A trailer jack's drop leg is an 80 mm square tube with 4 mm walls, in steel that yields at 355 MPa. A 20 mm steel pin holds it at one of five heights, through one wall only. This piece lies flat inside that wall and shares the pin's load, which is 53.4 kN pressing down on the lower edge of whichever hole is in use.

Measured up from the leg's lower end, where the foot plate closes it, the holes are centred at 44, 129.75, 215.5, 301.25 and 387 mm. They are 21.5 mm wide, and the middle three run on 8 mm upward so that the pin can catch a rising leg. The pin reaches 6.5 mm past the wall's inner face, the last 0.5 mm chamfered. The flat inside the tube is 64 mm wide. Midway between the pin's holes, the wall has four 12 mm holes, through which this piece is plug-welded from outside. Rain and road salt get in. 4,000 are needed a year.

The wall alone offers the pin 4 x 20 = 80 mm², or 668 MPa, nearly twice its yield. Another 5 mm of steel brings that to 53.4 kN / 180 mm² = 297 MPa. The pin's full diameter reaches 6 mm past the wall, so 5 mm is used in full, with 1 mm to spare.

The strip is S355 flat bar, 40 mm wide. That leaves 9.25 mm on each side of a hole. Its share of the load, 5/9 or 29.7 kN, passes a lower hole through 92.5 mm² at 321 MPa, still under yield. It is 412 mm long: it starts at the leg's lower end, so that it can stand on the foot plate, and ends 14 mm above the top hole's edge.

The bar is sawn and welded in before its holes are milled together with the leg's. Both lower edges then line up and the pin loads both. The middle three holes are slots, 8 mm longer upward, like those in the wall.

The model, in CadQuery:

```python
"""Lock strip."""

import cadquery as cq

DROP_STEP = 85.75
DROP_HOLES = 5
STRIP_W = 40
STRIP_T = 5
STRIP_L = 412
FOOT_T = 6
LEG_HOLE = 21.5
PLUNGER_Z = 50
LEG_HOLES = [PLUNGER_Z - FOOT_T + n * DROP_STEP for n in range(DROP_HOLES)]
HOLE_LONGER = 8  # the middle holes run on upward, so that the plunger has time to enter a rising leg


def plunger_holes(part, x, depth):
    """Cuts the row of holes in the leg or strip. The load bears on their lower ends."""
    return (
        part.copyWorkplane(cq.Workplane("YZ", origin=(x, 0, 0)))
        .pushPoints([(0, z) for z in (LEG_HOLES[0], LEG_HOLES[-1])])
        .circle(LEG_HOLE / 2)
        .cutBlind(depth)
        .pushPoints([(0, z + HOLE_LONGER / 2) for z in LEG_HOLES[1:-1]])
        .slot2D(HOLE_LONGER + LEG_HOLE, LEG_HOLE, 90)
        .cutBlind(depth)
    )


strip = cq.Workplane("XY").box(STRIP_T, STRIP_W, STRIP_L, centered=(True, True, False))
strip = plunger_holes(strip, -STRIP_T / 2, STRIP_T)

result = strip
```
